- Passes spring thrust from a torque wrench's piston to its grip, and lets the scale's zero be shifted. Positions are from the piston's face.
- The grip has an M26 × 1 internal thread, ending 10 mm back. A 14 mm long nut on the same thread jams against the grip's end.
- Thrust up to 1,050 N, with the sleeve turning against the piston's face during setting.
- The piston's 8 mm stem passes through the middle.
- Four locking pins, 2.85 mm across and 8 mm long, slide lengthwise at radius 6.5 mm, at 0, 72, 180 and 252 degrees.
- A 16 mm washer presses the pins, 6.6 mm back when locked. Behind it is a knob with a 16 mm nose and a 21 mm head.
- One is needed per wrench: 20,000 a year.

I make this a cup with an outside thread. The floor takes the thrust and guides the pins. At 6 mm thick it supports most of each 8 mm pin and still leaves 0.6 mm before the washer, so the washer presses the pins and not the floor.

The whole outside is threaded M26 × 1 over 24 mm: 10 mm in the grip and 14 mm for the nut. A 22 mm bore clears washer and knob, and leaves a 2 mm wall before threading.

The pin holes are 3 mm, close enough to limit play in the lock, and the centre hole is 8.5 mm. The front face rubs on the piston at every change of setting, so I use 16MnCr5, turned and drilled, then hardened, ground and blackened. Chamfers of 0.7 mm start the threads.

CAD program (FreeCAD, mm):

```python
"""Calibration sleeve."""

from math import cos, radians, sin

import FreeCAD as App
import Part
from FreeCAD import Vector

DIVISIONS = 10
FINE_D = 26
FINE_CHAMFER = 0.7
SLEEVE_L = 24
SLEEVE_BORE = 22
SLEEVE_FLOOR = 6
STEM_HOLE = 8.5
LOCK_R = 6.5
LOCK_HOLE = 3
PINNED_PITS = (0, 2, 5, 7)


def polar(r, angle, about=(0, 0)):
    return about[0] + r * cos(radians(angle)), about[1] + r * sin(radians(angle))


LOCK_PLACES = [polar(LOCK_R, 360 / DIVISIONS * pit) for pit in PINNED_PITS]

r, c = FINE_D / 2, FINE_CHAMFER
profile = [
    (0, STEM_HOLE / 2),
    (SLEEVE_FLOOR, STEM_HOLE / 2),
    (SLEEVE_FLOOR, SLEEVE_BORE / 2),
    (SLEEVE_L, SLEEVE_BORE / 2),
    (SLEEVE_L, r - c),
    (SLEEVE_L - c, r),
    (c, r),
    (0, r - c),
]
outline = Part.makePolygon([Vector(x, y, 0) for x, y in profile + profile[:1]])
sleeve = Part.Face(outline).revolve(Vector(0, 0, 0), Vector(1, 0, 0), 360)
lock_holes = [
    Part.makeCylinder(LOCK_HOLE / 2, SLEEVE_L, Vector(0, y, z), Vector(1, 0, 0))
    for y, z in LOCK_PLACES
]

result = sleeve.cut(lock_holes)
Part.show(result)
```
